- Joins an upright leg to the top bar in a hoop that carries a vehicle's camera and radios.
- Positions are on tube centre lines: height above ground, and distance from the vehicle's middle.
- Lower joint: the leg, a 20 mm square tube, ends 477 mm up and 224 mm out.
- Upper joint: the top bar, also 20 mm square, is 595 mm up and ends 106 mm out.
- Leg, slant and bar lie in one upright plane across the vehicle.
- Load: people push the vehicle by the top bar with 200 N, square to that plane; each side takes half.
- A 5 mm cable is tied along one of the pair.
- Rain, mud and knocks. 1,000 a year.

The two joints are 118 mm apart both upward and inward, so the piece is a straight 45 degree member, 166.9 mm long on its centre line. A bent one-piece hoop would save welds but needs a tube bender and a tool; straight pieces need only a saw.

Each end is mitred at 22.5 degrees, half of the 45 degree turn. Both tubes at a joint then show the same cut outline, and their faces meet all round.

The tube is 20 mm square, like its neighbours, with a 1.5 mm wall. Half of the push acts at the upper end: 100 N × 167 mm on a section modulus of 595 mm³ gives 28 MPa at the lower joint, far below the yield of S235. The flat faces also give the tied cable a steady seat.

The part in build123d (millimetres):

```python
"""Hoop slant. The origin is the lower joint, on the centre line; z runs along the tube to the upper joint, and +x is the hoop's outside."""

from math import cos, radians, sqrt, tan
from build123d import *

SIDES = ENDS = (-1, 1)
DRAFT = 2
HULL_Y = 230
LUG_X = -36
LUG_T = 5
LUG_PAD_T = 4
LUG_SHIM_T = 2
LUG_PLAY = 0.3
APEX_X, APEX_Z, RACK_SLOPE, RACK_Y = 25, 459, 30, 160
HEAVY, STOUT, MIDDLE, LIGHT = (25, 2, 3), (20, 2, 2.5), (20, 1.5, 2.5), (15, 1.5, 2.5)  # square tubes: size, wall, corner
BEAM_Z = 316.5
STUB_L = 60
VENT_D = 4
HOOP_X = 310
HOOP_Y = 224
HOOP_SHOULDER = 477
HOOP_TOP = 595
FOOT_TOP = APEX_Z - (HOOP_X - MIDDLE[0] / 2 - MIDDLE[2] - APEX_X) * tan(radians(RACK_SLOPE)) - MIDDLE[2] * (1 / cos(radians(RACK_SLOPE)) - 1)
HOOP_BOTTOM = FOOT_TOP - MIDDLE[0]
HOOP_RISE = HOOP_TOP - HOOP_SHOULDER
MOUNT_SCREWS = 10
TAPPING_PILOT = 2.8


def lean(height, angle=DRAFT):
    return height * tan(radians(angle))


def square_tube(section, length, start=0, end=0, holes=()):
    """A sawn tube along z; the mitres lean along x. holes: (d, z, side), through the wall toward -y or +y."""
    size, wall, corner = section
    with BuildPart() as tube:
        with BuildSketch(Plane.XY.offset(-size)):
            RectangleRounded(size, size, corner)
            RectangleRounded(size - 2 * wall, size - 2 * wall, corner - wall, mode=Mode.SUBTRACT)
        extrude(amount=length + 2 * size)
        split(bisect_by=Plane((0, 0, 0), z_dir=(-lean(1, start), 0, 1)), keep=Keep.TOP)
        split(bisect_by=Plane((0, 0, length), z_dir=(-lean(1, end), 0, 1)), keep=Keep.BOTTOM)
        for d, z, side in holes:
            with BuildSketch(Plane((0, 0, z), z_dir=(0, side, 0))):
                Circle(d / 2)
            extrude(amount=size, mode=Mode.SUBTRACT)
    return tube.part


BEAM_Y = HULL_Y + LUG_PAD_T + LUG_T + LUG_SHIM_T + LUG_PLAY
POST_L = APEX_Z - lean(APEX_X - LUG_X, RACK_SLOPE) - BEAM_Z - HEAVY[0] / 2
TUBES = {
    "beam": (HEAVY, 2 * BEAM_Y, 0, 0, [(VENT_D, BEAM_Y + side * (RACK_Y - HEAVY[0] / 2), wall) for side in SIDES for wall in SIDES]),
    "post": (HEAVY, POST_L, 0, RACK_SLOPE, []),
    "foot_tube": (STOUT, 2 * HOOP_Y + MIDDLE[0], 0, 0, []),
    "ridge_tube": (MIDDLE, 2 * RACK_Y, 0, 0, []),
    "front_tube": (LIGHT, 2 * RACK_Y, 0, 0, []),
    "stub_tube": (LIGHT, STUB_L, 0, 0, []),
    "hoop_leg": (STOUT, HOOP_SHOULDER - HOOP_BOTTOM, 0, 22.5, []),
    "hoop_slant": (MIDDLE, HOOP_RISE * sqrt(2), -22.5, 22.5, []),
    "hoop_top": (MIDDLE, 2 * (HOOP_Y - HOOP_RISE), -22.5, 22.5, [(TAPPING_PILOT, HOOP_Y - HOOP_RISE + side * MOUNT_SCREWS / 2, 1) for side in SIDES]),
    "hoop_crossbar": (MIDDLE, 2 * HOOP_Y - MIDDLE[0], 0, 0, [(VENT_D, HOOP_Y - MIDDLE[0] / 2, -1)]),
}

result = square_tube(*TUBES['hoop_slant'])
```
